- **Job:** the sliding tip of a height screw in a levelling valve of an air-floated instrument platform. It touches the underside of the floating top and passes the top's height on to the valve lever.
- **Screw (datum: its upper end face):** brass, with a flat end face 8 mm across. A blind hole on the axis is 4 mm in diameter and 5 mm deep. The tip must stay in the screw when the top is lifted off.
- **Floating top:** flat, zinc-plated steel. It lies 2 mm above the datum with the air off and the screw at mid-setting.
- **Motion:** the top sways 3 mm each way across the tip. The screw leans up to 5.3° to the top, and is also turned under load to trim the height.
- **Load:** up to 10 N, pressing down on the tip.
- **Surroundings:** indoors, 5 to 40 °C, no grease.
- **Quantity:** 900 a year.

The tip has to slide on zinc-plated steel without grease, because any drag would carry bench vibration into the floating top. Acetal slides well dry and is softer than the plating, so the pad takes the wear. It is turned from bar; 900 small round pieces a year do not justify a mould.

- **Dome:** 8 mm radius. When the screw leans 5.3°, the contact point moves only 8 x sin 5.3° = 0.7 mm from the axis, so the rim of the 7 mm head never touches the plate.
- **Head:** 2 mm high at the middle, which fills the space up to the plate. At 7 mm across it sits wholly on the screw's 8 mm end face, so the load goes into brass and not into the shank.
- **Shank:** 4.1 mm in a 4 mm hole, a press fit that holds without glue. Its end tapers to 3.4 mm to start it straight. It is 4 mm long in a 5 mm hole, so the head seats before the shank bottoms.

The model, in CadQuery:

```python
"""Pad. A hard, domed tip on which the load plate slides."""

import cadquery as cq

PAD_D = 7
PAD_T = 2
PAD_DOME = 8
PAD = [(1.7, -4), (2.05, -3.4), (2.05, 0), (PAD_D / 2, 0), (PAD_D / 2, PAD_T)]

dome = cq.Workplane("XY", origin=(0, 0, PAD_T - PAD_DOME)).sphere(PAD_DOME)

result = (
    cq.Workplane("XZ")
    .polyline([(0, PAD[0][1]), *PAD, (0, PAD[-1][1])])
    .close()
    .revolve(360, (0, 0, 0), (0, 1, 0))
    .intersect(dome)
)
```
